This piece joins a tall connector housing to the side of a lower manifold block and lets 20 wires through. Sizes are in mm, y back from the block's port face, z up from the rail's underside.

- Block side: flat, top at z 39.5. Screw holes at y/z 28/33.5, 65.4/33.5 and 41.7/26, for 2.9 x 9.5 screws with heads 2.4 high. Wire opening y 54.3–75.9, z 23–28.5.
- Housing side: rim y 20–78.6, z 20–55.6. Screws 2.9 x 9.5 at 24.7/24.7, 24.7/50.9, 73.9/50.9 and 73.9/34. They reach 3.7 past the rim, through sockets 6.1 in diameter and 2.6 deep.
- Both joints take a rubber bead 0.85 wide and 1.5 high, against dust. The housing's runs 1.5 inside the edge and steps in 8.5 round the screws.
- The block's foot lies below z 19.5.

The housing's screws reach only 3.7 mm past its rim, too little thread on their own. I add a spigot, 5.8 mm across and 2.5 mm long, at each screw. It enters the housing's socket, locates it and brings the thread to 6.2 mm.

The plate is moulded in PBT with 30% glass, 5.6 mm thick. A pocket 2.8 mm deep on the housing side hides the heads of the three block screws and leaves a 2.8 mm floor under them.

Each face has its own groove, 1.1 mm wide and 1.2 mm deep, which squeezes the bead 20%. The block's loop goes no higher than z 38 on its centre line, because the block ends at 39.5. The housing's loop passes inside the four screws, so their holes need no seal.

The wire opening goes straight through, level with the one in the block.

The part in CadQuery (millimetres):

```python
"""Adapter plate."""

from math import copysign, radians, tan
import cadquery as cq

DRAFT = 0.5
EDGE_R = 0.4
CORE_R = 0.6
SLOPE = tan(radians(DRAFT))
PILOT_D = 2.3
PASS_D = 3.2
SCREW_L = 9.5
TOWER_Z = 39.5
LAND = 1.5
GROOVE_W = 1.1
GROOVE_H = 1.2
PLUG_Y = 65.1
PLATE_T = 5.6
BOX_Y = (20, 78.6)
BOX_Z = (20, 55.6)
BOX_INSET, BOSS, RAISED_Z, SPIGOT_D, SPIGOT_H, BOX_SEAT, PLATE_FLOOR = 4.7, 3.8, 34, 5.8, 2.5, 5.8, 2.8
BOX_SCREWS = [(BOX_Y[0] + BOX_INSET, BOX_Z[0] + BOX_INSET), (BOX_Y[0] + BOX_INSET, BOX_Z[1] - BOX_INSET),
              (BOX_Y[1] - BOX_INSET, BOX_Z[1] - BOX_INSET), (BOX_Y[1] - BOX_INSET, RAISED_Z)]
PLATE_BOSSES, WIRE_WINDOW = ((28, 33.5), (65.4, 33.5)), (PLUG_Y - 10.8, PLUG_Y + 10.8, 23, 28.5)
PLATE_SCREWS = (*PLATE_BOSSES, (41.7, 26))


def rect(u0, u1, v0, v1):
    return [(u0, v0), (u1, v0), (u1, v1), (u0, v1)]


PLATE_LOOP = rect(BOX_Y[0] + LAND, BOX_Y[1] - LAND, BOX_Z[0] + LAND, TOWER_Z - LAND)


def box_loop():
    """The housing seal's centre line, which passes inside the four screws."""
    (y0, y1), (z0, z1), n = BOX_Y, BOX_Z, BOX_INSET + BOSS
    return [(y0 + n, z0 + LAND), (y1 - LAND, z0 + LAND), (y1 - LAND, RAISED_Z - BOSS), (y1 - n, RAISED_Z - BOSS),
            (y1 - n, RAISED_Z + BOSS), (y1 - LAND, RAISED_Z + BOSS), (y1 - LAND, z1 - n), (y1 - n, z1 - n),
            (y1 - n, z1 - LAND), (y0 + n, z1 - LAND), (y0 + n, z1 - n), (y0 + LAND, z1 - n),
            (y0 + LAND, z0 + n), (y0 + n, z0 + n)]


def side(x):
    return cq.Workplane("YZ", origin=(x, 0, 0))


def shrunk(points, inset):
    """A counterclockwise loop of square corners, moved inwards by the inset."""
    before, after = points[-1:] + points[:-1], points[1:] + points[:1]
    return [(u - inset * copysign(1, b[1] - a[1]), v + inset * copysign(1, b[0] - a[0]))
            for a, (u, v), b in zip(before, points, after)]


def drafted(points, x, depth, inset=0, radius=CORE_R):
    """A prism with rounded corners that narrows with the draft as it leaves the plane."""
    base = shrunk(points, inset)
    near = [(x, y, z) for y, z in base]
    far = [(x + depth, y, z) for y, z in shrunk(base, abs(depth) * SLOPE)]
    loops = [near, far]
    for i in range(len(near)):
        loops.append([near[i - 1], near[i], far[i], far[i - 1]])
    faces = [cq.Face.makeFromWires(cq.Wire.makePolygon(loop, close=True)) for loop in loops]
    form = cq.Solid.makeSolid(cq.Shell.makeShell(faces))
    return cq.Workplane(obj=form).edges("not #X").fillet(radius)


def pins(places, d, x, depth):
    """Round drafted pins, d across at the plane."""
    pin = cq.Solid.makeCone(d / 2, d / 2 - abs(depth) * SLOPE, abs(depth),
                            cq.Vector(0, 0, 0), cq.Vector(0, 0, copysign(1, depth)))
    return side(x).pushPoints(places).eachpoint(lambda loc: pin.moved(loc), True)


def bead(loop, width, x, height):
    """A seal, or its groove, along a closed centre line."""
    outer = side(x).polyline(shrunk(loop, -width / 2)).close().extrude(height).edges("|X").fillet(EDGE_R)
    inner = side(x).polyline(shrunk(loop, width / 2)).close().extrude(height).edges("|X").fillet(CORE_R)
    return outer.cut(inner)


plate = drafted(rect(*BOX_Y, *BOX_Z), 0, PLATE_T, radius=0.7).faces(">X").edges().fillet(0.5)
plate = (
    plate
    .cut(drafted(box_loop(), 0, PLATE_T - PLATE_FLOOR, LAND))
    .cut(bead(box_loop(), GROOVE_W, 0, GROOVE_H))
    .union(pins(BOX_SCREWS, SPIGOT_D, 0, -SPIGOT_H))
    .cut(pins(BOX_SCREWS, PILOT_D, -SPIGOT_H, SCREW_L - BOX_SEAT + SPIGOT_H + 0.6))
    .cut(bead(PLATE_LOOP, GROOVE_W, PLATE_T, -GROOVE_H))
    .cut(drafted(rect(*WIRE_WINDOW), PLATE_T, -PLATE_T))
    .cut(pins(PLATE_SCREWS, PASS_D + 0.1, PLATE_T, -PLATE_FLOOR))
)

result = plate
```
